When a pool cleaner is lifted out, its water runs off through ports in the rear wall; while it works, the same ports must stay shut against the pump's suction inside. Each of two rows has four ports in a line 75 mm wide and 10.5 mm high. From the middle of the row's lower edge, two bosses 5.8 mm across stand on the wall's outer side at x ±42.5, 13 mm up. A grille covers the row. One of its ribs, 74 mm wide, runs 14.2 mm up and ends 0.8 mm from the wall. The grille's inner face is 12 mm from the wall at the ports' lower edge and 18 mm at the bosses' height; the hollow is 95 mm wide and ends 18.5 mm up. From x ±36.5 outward and 8.5 mm up, the grille's two screwed corners come in to 7 mm from the wall and rest on the bosses. Design the valve for one row, 40,000 a year, for chlorinated water.

The pressure is only a few centimetres of water, so the valve should be a soft sheet with no hinge or spring. Silicone 1 mm thick bends at that pressure and stands up to chlorine. It is die-cut, which needs only a cheap knife.

The sheet is 94 x 20.6 mm with 2 mm corners. It overlaps the ports by 2.4 mm below and 9.5 mm at each end, so suction pulls it flat against the wall. Two 5.8 mm holes hang it on the bosses, and the grille's rib squeezes the upper part by 0.2 mm. Below that line it is free to swing.

The free part is 16 mm long, less than the 18 mm behind the wall at that height. It can swing open without entering the grille's openings, where it might stick. Its ends meet the grille's corners after about 45°; the lower edge then stands 11 mm off the wall, more than the ports' height, so the water still runs off freely.

CAD program (build123d, mm):

```python
"""Drain flap. The origin is the sheet's middle, 7.9 mm above the ports' lower edge; y is up, and z = 0 lies on the wall.
The heights in GRILLE_SCREW and FLAP_MID count from a level 50.5 mm below that edge."""

from build123d import *

GRILLE_WIDTH = 100
GRILLE_SCREW = (42.5, 63.5)
GRILLE_BOSS_D = 5.8
SIDES = (-1, 1)
CUT = Mode.SUBTRACT
DRAIN_FLAP, FLAP_MID = (GRILLE_WIDTH - 6, 20.6), 58.4  # it hangs on the chassis's bosses, and swings clear of the grille
DRAIN_FLAP_HOLES = [(side * GRILLE_SCREW[0], GRILLE_SCREW[1] - FLAP_MID) for side in SIDES]

with BuildPart() as flap:
    with BuildSketch():
        RectangleRounded(*DRAIN_FLAP, 2)
        with Locations(*DRAIN_FLAP_HOLES):
            Circle(GRILLE_BOSS_D / 2, mode=CUT)
    extrude(amount=1)

result = flap.part
```
